Around the jet of our water cannon runs an open tube that ties the air sleeve at its rear to the deflector's collar at the muzzle. Design that tube.

Datum is the sleeve's front end. The sleeve there is aluminium, 177.8 inside and 202 outside. The collar is also aluminium, 25.4 thick, with its middle at 360 and a straight bore of 170.7. It is slid on from the front. The muzzle lies at 405. The jet starts 75 across, behind this tube, and draws air along, so keep at least 140 clear all the way.

Water inside has no pressure. The deflector's actuator pushes or pulls with 7 kN between sleeve and collar, on a line 142 beside the axis. Weight matters, since the tube hangs far out on the elevation drive. It is hosed and heated in use. We build 20 a year.

A cone suits both ends: 198 outside where it meets the sleeve, 166 at the muzzle. The taper lets the collar slide on until it stops 2 mm behind its place, as its bore has 0.15 of play there. It is then drawn forward, set with its middle at 360, and welded.

Turned from solid, the tube would start as 34 kg of bar and end at about 4 kg. I sand-cast it in A356 instead, lying down over one core, with 3 mm to spare on the outside and on both ends, which are then turned on the lathe. Left as cast, the cone could keep the collar from its place: 1 mm more on its diameter shifts the stop forward by 13 mm, which is 11 mm short of where the collar belongs. The wall is an even 7 mm, and an even 10 as cast, so it has no heavy spots for the foundry to feed. The clear bore runs from 184 down to 152.

The actuator's offset bends the tube with 7 kN × 142 mm = 1.0 kN m. Near the collar that gives 7 MPa, so casting and welding set the wall, not strength. The surface stays plain, because sleeve and collar carry all the fittings.

The model, in build123d:

```python
"""Barrel. z runs along its axis toward the muzzle; the sleeve's front end, the brief's datum, lies at z = 570."""

from functools import cache
from math import radians, sin, tan
from build123d import *

SLEEVE_END = 570
MUZZLE, BARREL_D, MUZZLE_D, BARREL_WALL = 975, 198, 166, 7


def outline(points, plane=Plane.XY):
    """A face from corners (x, y), or (x, y, radius) where one is rounded."""
    runs = []
    for before, p, after in zip([points[-1], *points], points, [*points[1:], points[0]]):
        corner = Vector(p[:2])
        a, b = (Vector(before[:2]) - corner).normalized(), (Vector(after[:2]) - corner).normalized()
        half = radians(a.get_angle(b)) / 2
        r = p[2] if len(p) > 2 else 0
        runs.append([corner + a * (r / tan(half)), corner + (a + b).normalized() * (r / sin(half) - r), corner + b * (r / tan(half))] if r else [corner])
    edges = []
    for run, following in zip(runs, [*runs[1:], runs[0]]):
        edges += [Edge.make_three_point_arc(*run)] if len(run) > 1 else []
        edges += [Edge.make_line(run[-1], following[0])] if (run[-1] - following[0]).length > 1e-6 else []
    face = Face(Wire(edges))
    return plane * (face if face.normal_at().Z > 0 else -face)


def section(points):
    """Half the section of a round piece, from corners (diameter, z), or (diameter, z, chamfer)."""
    flat, corners = [Vector(p[0] / 2, p[1]) for p in points], []
    for k, p in enumerate(points):
        ways = [(flat[j % len(flat)] - flat[k]).normalized() for j in (k - 1, k + 1)]
        corners += [flat[k] + w * p[2] for w in ways] if len(p) > 2 else [flat[k]]
    return outline([(c.X, c.Y) for c in corners], Plane.XZ)


@cache
def make_barrel():
    with BuildPart() as p:
        revolve(section([(BARREL_D - 2 * BARREL_WALL, SLEEVE_END), (BARREL_D, SLEEVE_END), (MUZZLE_D, MUZZLE), (MUZZLE_D - 2 * BARREL_WALL, MUZZLE)]), Axis.Z)
    return p.part


result = make_barrel()
```
